- Carries one front motor of a quadcopter. One part must serve left and right; 1,200 a year.
- Datum: inner M3 clamp screw, x toward the motor. Other M3 clamp screws: (11, 0) and (0.1, −9.5).
- Clamped between flat plates 6 mm apart, which cover it to x = 16.9.
- A locating key's faces meet at (−14.9, 8.9) and run at +14.2° and −75.8°.
- A board's M3 screw may pass at (−6.4, 3.8).
- Motor at (92.6, 0): base 28, four M3 on a 16 circle at 45°, shaft bore 6.2.
- A rubbery foot slides over the end at 14° to x, on parallel flanks 7.5 (+y side) and 10.5 from the motor axis. Beyond x = 102.8 it needs 1.2 of skin, lying 0.2 below the motor's seat.
- A wire tube, 9.2 wide, covers x = 19 to 77.
- 18 N upward at the motor; lift under 2 mm.

Lift governs, so I choose 7075-T6 plate, 6 mm thick to fill the clamp. The shank tapers from 11.2 to 8.4 mm wide, following the bending moment. Four slots 5.4 mm wide, hidden under the wire tube, take out mass. At the first slot the stress is 18 × 68.5 / (5.6 × 6² / 6) = 37 MPa, and the motor lifts about 0.4 mm.

A window in the root saves more and lets the board's screw through. The key's two faces get straight seats with 0.05 mm of play.

The point is stepped 1.3 mm thinner on both faces. With 0.1 mm of squeeze, that leaves the foot its skin below the motor's seat.

Every hole goes right through and both faces are routed alike, so the arm turns over for the other side. Edges are broken by 0.35 mm, the mid-shank swelling is bevelled, and the part is anodised.

The part in CadQuery (millimetres):

```python
"""Front arm."""

import math
import cadquery as cq

ARM_T = 6
EDGE_BREAK = 0.35
M3_CLEAR = 3.2
STACK = 30.5
MOTOR_PCD, MOTOR_CENTRE_D = 16, 6.2  # 2207 and 2306 motors: "16 x 16", four M3 on a 16 circle
MOTOR_SEAT_D = 28.5  # kept free for a motor base of up to 28
POST_X = 13
POST_YS = (-24.5, 29.5)
FRONT_SPAN, REAR_SPAN, MOTOR_BASE, FRONT_MOTOR_Y = 210, 200, 160, -38
ROOT = {"front": (STACK / 2, -STACK / 2), "rear": (STACK / 2, STACK / 2)}
MOTOR = {"front": (FRONT_SPAN / 2, FRONT_MOTOR_Y), "rear": (REAR_SPAN / 2, FRONT_MOTOR_Y + MOTOR_BASE)}
ARM_L = {end: math.dist(ROOT[end], MOTOR[end]) for end in ROOT}
SWEEP = {end: math.degrees(math.atan2(MOTOR[end][1] - ROOT[end][1], MOTOR[end][0] - ROOT[end][0])) for end in ROOT}
OUTWARD = {"front": -1, "rear": 1}  # the side of the arm that its point is on
ROOT_SCREW_AT = {"front": 11, "rear": 17}
LOBE_L = {"front": 16.9, "rear": 22.6}
LOBE_HALF = 7.8
LOBE_CORNER = 3
SHANK_START = {"front": (19.5, 5.6), "rear": (30, 6.7)}
NECK = (-16, 4.2)  # from the motor axis
SWELL = {"front": [(29, 0, 20), (49, 1.3, 6), (56, 0, 6)], "rear": [(52, 0, 20), (78, 1.8, 6), (86, 0, 6)]}  # on the shank: along, height, radius
SWELL_RUN_OUT, SWELL_LAND = 4, 0.1
WAIST_X, WAIST_Y = 22.3, {"front": -5.3, "rear": 6.5}
ROOT_EAR = {"front": [(20.5, -26.8, 3), (17, -29, 2), (10, -29, 2)], "rear": [(18.7, 33.5, 2), (10, 33.5, 2)]}  # round the standoffs' screws
ROOT_HEEL_Y = 19
KEY_W = 6
KEY_PLAY = 0.05
ROOT_CORNER_R = 3
ARM_SLOTS = {"front": (22, 4), "rear": (27, 6)}  # under the wire cover: start, number
ARM_SLOT_W, ARM_RIB, ARM_SLOTS_END = 5.4, 1.6, -17.5  # the end is measured from the motor axis
ROOT_WINDOW = {"front": [(4.8, -4.8), (20, -4.8), (27.5, -12), (20.5, -13.6), (16.5, -10.8), (11, -12.5), (10.8, -20), (7.8, -22.6), (4.8, -18.4)],  # between the clamp plates
               "rear": [(4.8, 4.8), (19.8, 4.8), (25, 15.5), (21.5, 17.8), (17.5, 10.8), (11, 12), (11.2, 17.5), (17.5, 22.5), (15, 25.8), (8, 25.5), (4.8, 18.6)]}
ROOT_WINDOW_R = 2.1
PAD_LOBE = [(-5.7, 11, 1.5), (-1.8, 7.7, 2.5)]
TIP_ANGLE = 14  # the flanks that the foot slides on
TIP_SLOPE = math.tan(math.radians(TIP_ANGLE))
TIP_SHORT, TIP_LONG = (7, 9.5), (5, -9.6)
TIP_SHORT_FLANK, TIP_LONG_FLANK = 6.5, 13.9  # the long flank lies inside the foot
TIP_POINT = (TIP_LONG[0] + TIP_LONG_FLANK, TIP_LONG[1] + TIP_LONG_FLANK * TIP_SLOPE)
TIP = [(TIP_SHORT[0] - TIP_SHORT_FLANK, TIP_SHORT[1] - TIP_SHORT_FLANK * TIP_SLOPE, 3), (*TIP_SHORT, 1.5), (*TIP_POINT, 1.2), (*TIP_LONG, 1.5), (1.5, -7.7, 2.5)]
TIP_WINDOW = [(5.4, 0), (14.4, -5), (9.7, 2.8)]
WINDOW_R = 1.1
TIP_STEP_X, TIP_STEP = 10.2, 1.3  # the point is thinner on both faces, so that the foot's skin lies below the motor's seat


def rounded(corners, radius=0):
    """A polygon with its corners rounded, each to its own radius or else to the one given."""
    points, bends = [cq.Vector(c[0], c[1]) for c in corners], []
    for corner, before, at, after in zip(corners, points[-1:] + points, points, points[1:] + points[:1]):
        r = corner[2] if len(corner) > 2 else radius
        back, on = (before - at).normalized(), (after - at).normalized()
        half = math.acos(back.dot(on)) / 2
        bends.append((at + back * (r / math.tan(half)), at + (back + on).normalized() * (r / math.sin(half) - r), at + on * (r / math.tan(half))))
    outline = cq.Workplane(origin=(0, 0, -ARM_T / 2)).moveTo(bends[-1][2].x, bends[-1][2].y)
    for start, middle, stop in bends:
        outline = outline.lineTo(start.x, start.y).threePointArc((middle.x, middle.y), (stop.x, stop.y))
    return outline.close()


def flipped(corners, x=1, y=1):
    return [(c[0] * x, c[1] * y, *c[2:]) for c in corners]


def shifted(corners, x=0, y=0):
    return [(c[0] + x, c[1] + y, *c[2:]) for c in corners]


def turned(corners, angle):
    cos, sin = math.cos(math.radians(angle)), math.sin(math.radians(angle))
    return [(c[0] * cos - c[1] * sin, c[0] * sin + c[1] * cos, *c[2:]) for c in corners]


def frame_to_arm(end, corners):
    return turned(shifted(corners, -ROOT[end][0], -ROOT[end][1]), -SWEEP[end])


def shank_half(end, along):
    (x0, y0), (x1, y1) = SHANK_START[end], (ARM_L[end] + NECK[0], NECK[1])
    return y0 + (y1 - y0) * (along - x0) / (x1 - x0)


def arm_outline(end):
    length, out, seat = ARM_L[end], OUTWARD[end], KEY_W / 2 + KEY_PLAY
    swell = [(x, shank_half(end, x) + high, r) for x, high, r in SWELL[end]]
    side = [(LOBE_L[end] - LOBE_CORNER, LOBE_HALF, 3), (*SHANK_START[end], 8), *swell, *shifted([(*NECK, 8), *PAD_LOBE], x=length)]
    root = [*ROOT_EAR[end], (seat, out * ROOT_HEEL_Y, 3), (seat, out * seat, ROOT_CORNER_R), (WAIST_X - 1, out * seat, 1), (WAIST_X, WAIST_Y[end], 1.6)]
    return frame_to_arm(end, root) + flipped(side + shifted(TIP, x=length) + flipped(side, y=-1)[::-1], y=-out)


def swell_bevel_line(end):
    """Where the bevel of the arm's swelling meets the arm's face."""
    return [(x, shank_half(end, x) - EDGE_BREAK + SWELL_LAND) for x in (SWELL[end][0][0] - SWELL_RUN_OUT, SWELL[end][-1][0] + SWELL_RUN_OUT)]


end = "front"

length, out = ARM_L[end], OUTWARD[end]
(slots_start, slots), slots_end = ARM_SLOTS[end], length + ARM_SLOTS_END
slot_pitch = (slots_end - slots_start + ARM_RIB) / slots

arm = rounded(arm_outline(end)).extrude(ARM_T).faces("|Z").edges().chamfer(EDGE_BREAK)

start, stop = (cq.Vector(x, y, ARM_T / 2) for x, y in swell_bevel_line(end))
bevel = (
    cq.Workplane(cq.Plane(origin=start, xDir=cq.Vector(0, 0, 1).cross(stop - start), normal=stop - start))
    .polyline([(-1, 1), (ARM_T / 2 - 0.5, 0.5 - ARM_T / 2), (ARM_T / 2 - 0.5, 1)])
    .close()
    .extrude((stop - start).Length)
)
bevels = bevel.mirror("XZ", (0, 0, 0), union=True).mirror("XY", (0, 0, 0), union=True)
tip_steps = (
    cq.Workplane()
    .pushPoints([(length + TIP_STEP_X, 0, way * ARM_T / 2) for way in (1, -1)])
    .box(TIP_LONG_FLANK, MOTOR_SEAT_D, 2 * TIP_STEP, centered=(False, True, True))
)
arm = arm.cut(bevels).cut(tip_steps)

tip_window = rounded(flipped(shifted(TIP_WINDOW, x=length), y=-out), WINDOW_R).extrude(ARM_T)
root_window = rounded(frame_to_arm(end, ROOT_WINDOW[end]), ROOT_WINDOW_R).extrude(ARM_T)  # the small stack's screw passes through it
arm_slots = (
    cq.Workplane(origin=((slots_start + slots_end) / 2, 0, 0))
    .rarray(slot_pitch, 1, slots, 1)
    .box(slot_pitch - ARM_RIB, ARM_SLOT_W, ARM_T)
    .edges("|Z")
    .fillet(ROOT_WINDOW_R)
)
motor_holes = (
    cq.Workplane(origin=(length, 0, -ARM_T / 2))
    .circle(MOTOR_CENTRE_D / 2)
    .polarArray(MOTOR_PCD / 2, 45, 360, 4)
    .circle(M3_CLEAR / 2)
    .extrude(ARM_T)
)
root_holes = (
    cq.Workplane(origin=(0, 0, -ARM_T / 2))
    .pushPoints([(0, 0), (ROOT_SCREW_AT[end], 0), *frame_to_arm(end, [(POST_X, POST_YS[out > 0])])])
    .circle(M3_CLEAR / 2)
    .extrude(ARM_T)
)
arm = arm.cut(tip_window).cut(root_window).cut(arm_slots).cut(motor_holes).cut(root_holes)

result = arm
```
